- Ends a light robot arm's rod and fixes it square to a flat bracket.
- Rod: carbon fibre tube, 6 mm outside, bonded in. It ends 3 mm from the bracket's face.
- Bracket: 3 mm sheet. Two M3 × 6 screws, 16 mm apart, come through it from behind.
- Bending: 0.8 N m in normal work, up to 2.9 N m if the arm jams. In the worst position the two screws lie on the bending axis.
- The arm lifts this part, so it should be light.
- Dry lab. Six a year.

With both screws on the bending axis, the joint resists only by prying over its rim. A 22 mm flange gives them an 11 mm lever, so a jam pulls 2,900 / 11 / 2 = 132 N on each. That is small for M3.

The flange is 3 mm thick, as deep as the screws reach past the sheet, and is threaded right through.

The rod sits 14 mm deep in a 6.1 mm bore, with 0.05 mm all round for glue. A jam presses on the bond with about 6 × 2,900 / (6 × 14²) = 15 MPa at its ends, and normal work with 4 MPa. The barrel is 10 mm across, just under 2 mm of wall.

It is turned from 6061-T6. Bore, barrel and rim are cut in one clamping, and the part is parted off behind the flange. That rough end is the seat, so the part is then held by its barrel in a collet and the seat is faced, which keeps it square to the bore.

The part in CadQuery (millimetres):

```python
"""Rod socket."""

import cadquery as cq

HORN_PCD = 16
SOCKET_FLANGE, SOCKET_T, SOCKET_D, SOCKET_L = 22, 3, 10, 17
ARM_ROD_D = 6

socket = (
    cq.Workplane("XY")
    .circle(SOCKET_FLANGE / 2)
    .extrude(SOCKET_T)
    .faces(">Z")
    .workplane()
    .circle(SOCKET_D / 2)
    .extrude(SOCKET_L - SOCKET_T)
    .faces(">Z")
    .edges()
    .chamfer(0.6)
    .faces(">Z")
    .workplane()
    .hole(ARM_ROD_D + 0.1, SOCKET_L - SOCKET_T)
    .faces("<Z")
    .workplane()
    .polarArray(HORN_PCD / 2, 0, 360, 2)
    .hole(3, SOCKET_T)
)

result = socket
```
